Design the outer half of a toy robot's left shin and boot, 60,000 a year; the joint leans 1.6 degrees inward. Coordinates are mm to the rear, up and outward from where the joint meets the floor under the knee. The thigh's tongue, 19 thick with a 9.15 bore, turns at (0, 120), centred 3.4 inward; a 5 x 28 link pin lies at (16, 120), centred alike, with the link, 3.6 thick, on it from 8.4 to 12 inward. A 5 mm knee spring lies along the joint at 101 up, in a cradle of the inner half from -16.8 to -6.4, which this half closes. The idler's 2 x 16 pin is at (-48, 8), centred 7.4 outward, its roller 8 wide. The gear case's outer face, 2 outward, needs propping near (8, 16); the 26 mm wheel beside it turns at (29, 13) and reaches 14.8 outward with its clutch. The sole's rim is at 6.5 up, its screws at -32 and 14, 23.6 outward. A 41 mm trim ring sits at (5, 38.5, 30.5), tilted 9 degrees up, its disc on a 5 mm stem 2.8 deep. The inner half's screws come at (0, 120), (-14.5, 81), (-62, 13) and (33, 32). A 20 N kick puts 150 N on the link pin, about half here.

Shin and boot are one shell because nothing has to move at the ankle, which saves a joint and its screws. It is injection moulded in ABS with 1.8 mm walls and drawn outward, with the joint leaning 1.6 degrees to follow the leg.

The knee turns on an 8.8 mm post, which meets the inner half's screw tube inside the tongue. One of the four screws runs up inside both, so the same screw closes the fork round the tongue. The link pin sits 19 mm deep in its own post. Draft opens the bore from 5.06 mm at its floor to 5.46 at its mouth, so the pin bears near its end and not along the whole depth; on 2 mm of it, 75 N press with 7.5 N/mm², and ABS yields at about 40. A shorter boss holds the end of the idler's pin.

The wheel hangs on the outer side of the gear case and tips it, so a 3.6 mm post stands 0.15 mm from the case as a prop. The trim ring lies on a tilted boss, and its disc is drawn on by a screw from inside.

All screws enter from the inner side, from within the boot or from below. Only the two holes for the sole's screws cross the draw, and side pins form them.

The part in CadQuery (millimetres):

```python
"""Left shin outer."""

import math
import cadquery as cq

WALL = 1.8
DRAFT, PIN_DRAFT = 3, 0.7  # degrees: shells; bosses and ribs
FAR = 50  # beyond the crown of every shell
BOSS, TUBE, SEAT = 5.4, 8.6, 1.6  # a screw's boss, the tube round its well, the floor under its head
LONG_PILOT, SHORT_CLEAR = 2.05, 2.5


class Form:
    """A sculpted half body. A row is (place along it, near edge, far edge, depth from the parting)."""

    def __init__(self, rows, cut, soft, smooth=True, along="y", crown=0.03, slant=0, flat=0.33):
        self.rows = rows
        self.cut = cut  # share of half the width and of the depth that a corner facet takes; four if the corners differ
        self.soft = soft  # share of each facet that is rounded off
        self.smooth = smooth  # False leaves a crease at each row
        self.along = along
        self.crown = crown
        self.slant = slant  # the far edge is shallower by this share
        self.flat = flat  # share of the crown that is level


KNEE_Z = 120
LINK_X = 16
SHIN_SPLAY = 1.6  # degrees by which the parting leans inward
LINK_PIN = (5, 28)
LINK_T = 3.6
LINK_Z = -8.6
KNEE_SPRING_FITTED = 15
NOSE_ARM, NOSE_HALF, CRADLE_L = 19, 1.8, 10.4
KNEE_R, TONGUE_HALF, CHEEK_HALF, KNEE_BORE, KNEE_EYE = 14.3, 9.5, 23, 9.15, 12
KNEE_LUG, KNEE_LUG_HALF = [(5, 6.6), (18.6, 6.2), (22.9, 2.4), (23.4, -8), (21, -18), (5, -18)], 16.4  # it carries the link's pin
SHIN = Form(((34, -14, 30, 24.5), (58, -19, 31, 27.3), (70, -21.5, 32, 28.3), (85, -22.5, 30, 26.8), (100, -21.5, 26, 24.3), (108, -19, 22, 21.5), (113, -14, 16, 16)),
            (0.62, 0.48, 0.6, 0.5), 0.27)
SHIN_GUARD = Form(((38, -19, 2, 14), (50, -23.5, 2, 21), (65, -26, 2, 22.3), (85, -28.3, 2, 20), (101, -28.8, 2, 15.6), (106, -23, 2, 12)),
                  (0.5, 0.3, 0.2, 0.2), 0.2)
CALF_PANEL = [(-4, 72), (2, 66), (14, 66), (19, 73), (18, 90), (13, 97), (1, 97), (-4, 90)]
SHIN_TAB = (5.5, 49, 70)
SHIN_SCREWS = [(0, KNEE_Z, -2, 19), (-14.5, 81, 9, 7.2), (-62, 13, 12, 7.2), (33, 32, 14, 7.2)]  # x, y, height at which the halves meet, depth of the pilot
BOOT_EDGE = 3.4
BOOT = Form(((-71.5, -6, 22, 13), (-67.5, -6, 24.5, 20), (-59, -6, 28, 26.3), (-45, -6, 34, 30.3), (-27, -6, 42, 31.3), (0, -6, 46, 31.3), (28, -6, 44, 31), (39, -6, 34, 29.3), (44.5, -6, 25, 24), (47, -6, 18, 16)),
            (0.1, 0.05, 0.3, 0.25), 0.2, along="x", crown=0.01, slant=0.09)
WELT_TOP, WELT_PROUD = 7.5, 0.7
INSTEP = Form(((-46, 22, 37.5, 11.3), (-24, 22, 51.5, 14.4), (-14, 22, 52.5, 14.6)), (0.1, 0.1, 0.22, 0.16), 0.15, False, along="x")
TOE_NUB = [(-54, 29), (-44, 33), (-44, 35.6), (-53, 32.2)]
ANKLE = (5, 38.5)
ANKLE_D = 41
ANKLE_HALF = 31.6
ANKLE_TILT = 9
ANKLE_WELL = 2.8
SOLE_TOP = 6.5
SOLE_SCREWS = [(x, 23.6) for x in (-32, 14)]
WHEEL_W = 8
WHEEL_Z = 7.4
IDLER_AT = (-48, 8)
CASE_Z = -7.3
CASE_HALF = 9.3
PIN_D = 2
GEAR_PIN_L = 16
CASE_PROP = (8, 16)  # a post of the outer shell props the case against the wheel's load


def tan(degrees):
    return math.tan(math.radians(degrees))


def rect(x0, x1, y0, y1):
    return [(x0, y0), (x1, y0), (x1, y1), (x0, y1)]


def grown(points, by):
    """An outline moved outward."""
    after = [*points[1:], points[0]]
    turn = math.copysign(1, sum(a[0] * b[1] - a[1] * b[0] for a, b in zip(points, after)))
    outs = [cq.Vector(b[1] - a[1], a[0] - b[0], 0).normalized() * turn for a, b in zip(points, after)]
    moves = [(m + n) * (by / (1 + m.dot(n))) for m, n in zip([outs[-1], *outs], outs)]
    return [(p[0] + move.x, p[1] + move.y) for p, move in zip(points, moves)]


def block(points, z0, z1, draft=PIN_DRAFT):
    """An outline at z0 extruded to z1, narrowing by the draft."""
    low = [cq.Vector(x, y, z0) for x, y in points]
    high = [cq.Vector(x, y, z1) for x, y in grown(points, -abs(z1 - z0) * tan(draft))]
    sides = [[low[k - 1], low[k], high[k], high[k - 1]] for k in range(len(low))]
    faces = [cq.Face.makeFromWires(cq.Wire.makePolygon(f, close=True)) for f in (low, high, *sides)]
    return cq.Solid.makeSolid(cq.Shell.makeShell(faces))


def post(at, d, z0, z1, draft=PIN_DRAFT):
    """A round post, d across at z0, narrowing toward z1 by the draft."""
    foot, way, high = cq.Vector(at[0], at[1], z0), cq.Vector(0, 0, math.copysign(1, z1 - z0)), abs(z1 - z0)
    if draft:
        return cq.Solid.makeCone(d / 2, d / 2 - high * tan(draft), high, foot, way)
    return cq.Solid.makeCylinder(d / 2, high, foot, way)


def turned(profile, plane="XZ", at=(0, 0, 0)):
    """A profile of (radius, place along the axis) revolved about the plane's y; it closes on the axis."""
    return cq.Workplane(plane, origin=at).polyline(profile).close().revolve(360, (0, 0, 0), (0, 1, 0))


def softened(points, soft):
    """A curve along a row of corners, each rounded off."""
    poles = [points[0]]
    for before, corner, after in zip(points, points[1:], points[2:]):
        poles += [corner + (before - corner) * soft, corner, corner + (after - corner) * soft]
    poles.append(points[-1])
    spans = len(poles) - 3
    # the places where the spans of the uniform cubic B-spline with these poles meet
    through = [poles[0]]
    for k in range(1, spans):
        a, b, c = poles[k:k + 3]
        m, n = min(k, 2), min(spans - k, 2)
        through.append((a + (b - a) * (m / (m + 1)) + b + (c - b) * (1 / (n + 1))) * 0.5)
    through.append(poles[-1])
    ends = [(poles[1] - poles[0]) * 3, (poles[-1] - poles[-2]) * 3]
    return cq.Edge.makeSpline(through, tangents=ends, parameters=[float(k) for k in range(spans + 1)], scale=False)


def flowing(rows, steps=12):
    """Close rows on a curve that passes through the given ones and never overshoots them."""
    spans = [math.hypot(b[0] - a[0], max(abs(v - u) for u, v in zip(a[1:], b[1:]))) for a, b in zip(rows, rows[1:])]
    rates = [[(v - u) / s for u, v in zip(a, b)] for a, b, s in zip(rows, rows[1:], spans)]
    slopes = [rates[0], *([2 * p * q / (p + q) if p * q > 0 else 0 for p, q in zip(a, b)] for a, b in zip(rates, rates[1:])), rates[-1]]
    return [[(1 + 2 * t) * (1 - t) ** 2 * a + t * (1 - t) ** 2 * s * p + t * t * (3 - 2 * t) * b + t * t * (t - 1) * s * q
             for a, b, p, q in zip(rows[k], rows[k + 1], slopes[k], slopes[k + 1])]
            for k, s in enumerate(spans) for t in (i / steps for i in range(steps))] + [list(rows[-1])]


def between(rows, marks, mark):
    k = min(max(sum(m <= mark for m in marks) - 1, 0), len(rows) - 2)
    t = min(max((mark - marks[k]) / (marks[k + 1] - marks[k]), 0), 1)
    return [u + (v - u) * t for u, v in zip(rows[k], rows[k + 1])]


def laid(form, wall):
    """The rows of the surface that lies a wall's thickness inside a form (outside, if negative)."""
    rows = flowing(form.rows) if form.smooth else form.rows
    marks = [r[0] for r in rows]
    first, last = marks[0] + wall, marks[-1] - wall
    places = [first + (last - first) * k / 120 for k in range(121)] if form.smooth else [first, *(m for m in marks[1:-1] if first + 0.3 < m < last - 0.3), last]
    most, least = (max, min) if wall > 0 else (min, max)
    out = []
    for at in places:
        near = [(between(rows, marks, at + wall * math.sin(k * math.pi / 16)), wall * math.cos(k * math.pi / 16)) for k in range(-7, 8)]
        out.append([at, most(r[1] + w for r, w in near), least(r[2] - w for r, w in near), least(r[3] - w for r, w in near)])
    if not form.smooth:
        return out
    run = [0]
    for a, b in zip(out, out[1:]):
        run.append(run[-1] + math.dist(a, b))
    count = min(max(round(run[-1] / 5), 8), 16)
    return [between(out, run, run[-1] * k / count) for k in range(count + 1)]


def seam(y):
    """Where the shin's parting lies at a height."""
    return -y * tan(SHIN_SPLAY)


def body(form, wall=0):
    """A form lofted on the outer side of the parting and drafted all round; with a wall, the room in it. A skirt reaches past the parting."""
    rows, lean = laid(form, wall), tan(DRAFT)
    skirt = 1 + (0.137 * sum(form.rows[0]) + 0.31 * wall) % 1  # no two skirts end in one plane
    first, last = rows[0][0], rows[-1][0]
    a_wide, a_deep, b_wide, b_deep = form.cut
    sections = []
    for at, a, b, deep in rows:
        near, far = deep * (1 - form.crown), deep * (1 - form.crown - form.slant)
        start, end = a + (b - a) / 2 * a_wide, b - (b - a) / 2 * b_wide
        crown = [(start + (end - start) * t, deep * (1 - form.slant * t)) for t in ((1 - form.flat) / 2, (1 + form.flat) / 2)]
        corners = [(a - skirt * lean, -skirt), (a + lean * near * (1 - a_deep), near * (1 - a_deep)), (start, near), *crown,
                   (end, far), (b - lean * far * (1 - b_deep), far * (1 - b_deep)), (b + skirt * lean, -skirt)]
        tip = lean * (first + last - 2 * at) / (last - first)
        placed = [((u, at + v * tip) if form.along == "y" else (at + v * tip, u), v) for u, v in corners]
        points = [cq.Vector(x, y, v + seam(y)) for (x, y), v in placed]
        sections.append(cq.Wire.assembleEdges([softened(points, form.soft), cq.Edge.makeLine(points[-1], points[0])]))
    return cq.Solid.makeLoft(sections, not form.smooth)


def column(points, draft=2, start=-9):
    """An outline on the parting, raised past the crown."""
    return block(grown(points, -start * tan(draft)), start, FAR, draft)


def raised(form, points, by):
    """A panel that stands proud of a form."""
    return cq.Workplane(obj=body(form, -by)).intersect(column(points))


def engraved(form, points, deep=0.45):
    """What a panel line or a shallow field takes out of a form."""
    return cq.Workplane(obj=column(points, 0)).cut(body(form, deep))


KNEE_SPRING_X = -NOSE_HALF - KNEE_SPRING_FITTED

# the tilted seat of the ankle ring, its z outward
ANKLE_SEAT = cq.Location(cq.Vector(*ANKLE, seam(ANKLE[1]) + ANKLE_HALF), cq.Vector(1, 0, 0), -ANKLE_TILT)


def knee_cheek(wall=0):
    r, top = KNEE_R - wall, CHEEK_HALF - wall
    eye = [] if wall else [(KNEE_EYE / 2 + 0.5, top), (KNEE_EYE / 2 + 0.3, top - 0.5), (KNEE_EYE / 2 - 0.3, top - 0.5), (KNEE_EYE / 2 - 0.5, top)]  # a ring groove
    profile = [(0, -3 - wall), (r + 0.5, -3 - wall), (r - 0.7, top - 4.5), (r - 2.1, top - 1.8), (r - 5.5, top), *eye, (0, top)]
    return turned(profile, at=(0, KNEE_Z, seam(KNEE_Z)))


def knee_lug(wall=0):
    return block(grown([(x, KNEE_Z + y) for x, y in KNEE_LUG], -wall), seam(KNEE_Z) - (2 + wall), seam(KNEE_Z) + KNEE_LUG_HALF - wall, 3.2)


def ankle_boss(wall=0):
    r = ANKLE_D / 2 - wall
    return turned([(0, -23 - wall), (r + 4.3, -23 - wall), (r + 3.2, -13 - wall), (r + 0.2, -wall), (0, -wall)]).val().moved(ANKLE_SEAT)


def ankle_well(more=0):
    return post((0, 0), 5.6 + 2 * more, -ANKLE_WELL - more, 1, -ANKLE_TILT - 3).moved(ANKLE_SEAT)


def shin_skin():
    half, low, high = SHIN_TAB
    tab = cq.Workplane(obj=body(SHIN_GUARD, -0.5)).intersect(block(rect(-32, -15, low, high), -6, seam(high) + half, 2))
    parting = cq.Plane(origin=(0, 0, 0), xDir=(1, 0, 0), normal=(0, tan(SHIN_SPLAY), 1))
    return (
        cq.Workplane(obj=body(SHIN))
        .cut(engraved(SHIN, CALF_PANEL))
        .union(body(SHIN_GUARD))
        .union(tab)
        .union(knee_cheek())
        .union(knee_lug())
        .union(body(BOOT))
        .union(raised(BOOT, rect(-78, 52, -2, WELT_TOP), WELT_PROUD))
        .union(body(INSTEP))
        .union(block(TOE_NUB, -4, seam(TOE_NUB[0][1]) + 2.6, 3))
        .union(ankle_boss())
        .cut(column(rect(-80, 55, -12, BOOT_EDGE), -3.2))
        .cut(ankle_well())
        .intersect(cq.Workplane(parting).rect(400, 400).extrude(100))
    )


def shin_room():
    """What the core takes out of the shell."""
    knee, middle, link = (0, KNEE_Z), seam(KNEE_Z), (LINK_X, KNEE_Z)
    roller, eye = WHEEL_Z + WHEEL_W / 2 + 0.25, middle + LINK_Z + LINK_T + 0.15
    room = cq.Workplane(obj=body(SHIN, WALL))
    for form in (SHIN_GUARD, BOOT, INSTEP):
        room = room.union(body(form, WALL))
    room = room.union(knee_cheek(WALL)).union(ankle_boss(WALL)).union(knee_lug(WALL))

    # the fork for the thigh's tongue
    fork = middle - 6, middle + TONGUE_HALF + 0.3
    room = room.union(post(knee, 2 * KNEE_R + 2.6, *fork, 3.2)).union(block(rect(-0.3, 28, KNEE_Z - 6.3, KNEE_Z + 17), *fork, 3.2))

    room = room.cut(ankle_well(SEAT))
    x, y, z = (ANKLE_SEAT * cq.Location(cq.Vector(0, 0, -ANKLE_WELL - SEAT / 2))).toTuple()[0]
    room = room.union(post((x, y), SHORT_CLEAR + 0.2, z - 3, z + 2.5, 0))
    for x, z in SOLE_SCREWS:
        room = room.cut(block(rect(x - 2.7, x + 2.7, SOLE_TOP + 0.08, SOLE_TOP + 8.8), z - 2.8, FAR, -0.6))
    room = (
        room.cut(post(IDLER_AT, 5.2, roller, FAR, -PIN_DRAFT))
        .cut(post(link, LINK_PIN[0] + 2.9, eye, FAR, -0.6))
        .cut(block(rect(LINK_X - 2.4, LINK_X + 9, KNEE_Z - 2, KNEE_Z + 8), fork[1] + 0.1, FAR, -0.6))
        .union(post(link, LINK_PIN[0] + 0.06, middle + LINK_PIN[1] / 2 + 0.2, eye - 1, -0.6))
        .cut(post(knee, KNEE_BORE - 0.35, middle + 2.9, FAR, -PIN_DRAFT))
        .cut(post(CASE_PROP, 3.6, CASE_Z + CASE_HALF + 0.15, FAR, -PIN_DRAFT))
    )
    cradle = rect(KNEE_SPRING_X - 0.5, KNEE_SPRING_X + CRADLE_L, KNEE_Z - NOSE_ARM - 0.5, KNEE_Z - NOSE_ARM + 0.5)
    room = room.cut(block(cradle, middle - 4, FAR, -0.6))  # it closes the knee spring's cradle
    room = room.union(post(IDLER_AT, PIN_D + 0.05, roller - 1, WHEEL_Z + GEAR_PIN_L / 2 + 0.1, 0))

    # the outer half has the screws' bosses; the other has tubes, whose tips reach over and centre on them
    for s in SHIN_SCREWS:
        room = room.union(post(s, TUBE + 0.1, seam(s[1]) - 3, s[2] + 1.3))
    for s in SHIN_SCREWS:
        room = room.cut(post(s, BOSS, s[2], FAR, -PIN_DRAFT))
    for s in SHIN_SCREWS:
        room = room.union(post(s, LONG_PILOT, s[2] - 0.5, s[2] + s[3], 0.6))
    return room


link_eye = post((LINK_X, KNEE_Z), LINK_PIN[0] + 2.9, seam(KNEE_Z) + LINK_Z + LINK_T + 0.15, seam(KNEE_Z) + 1.5, -0.6)
result = shin_skin().union(link_eye).cut(shin_room())
for x, z in SOLE_SCREWS:
    pin = [(0, SOLE_TOP + 7.4), (LONG_PILOT / 2 - 0.08, SOLE_TOP + 7.4), (LONG_PILOT / 2, SOLE_TOP), (LONG_PILOT / 2 + 0.4, -30), (0, -30)]
    result = result.cut(turned(pin, "XY", (x, 0, z)))
```
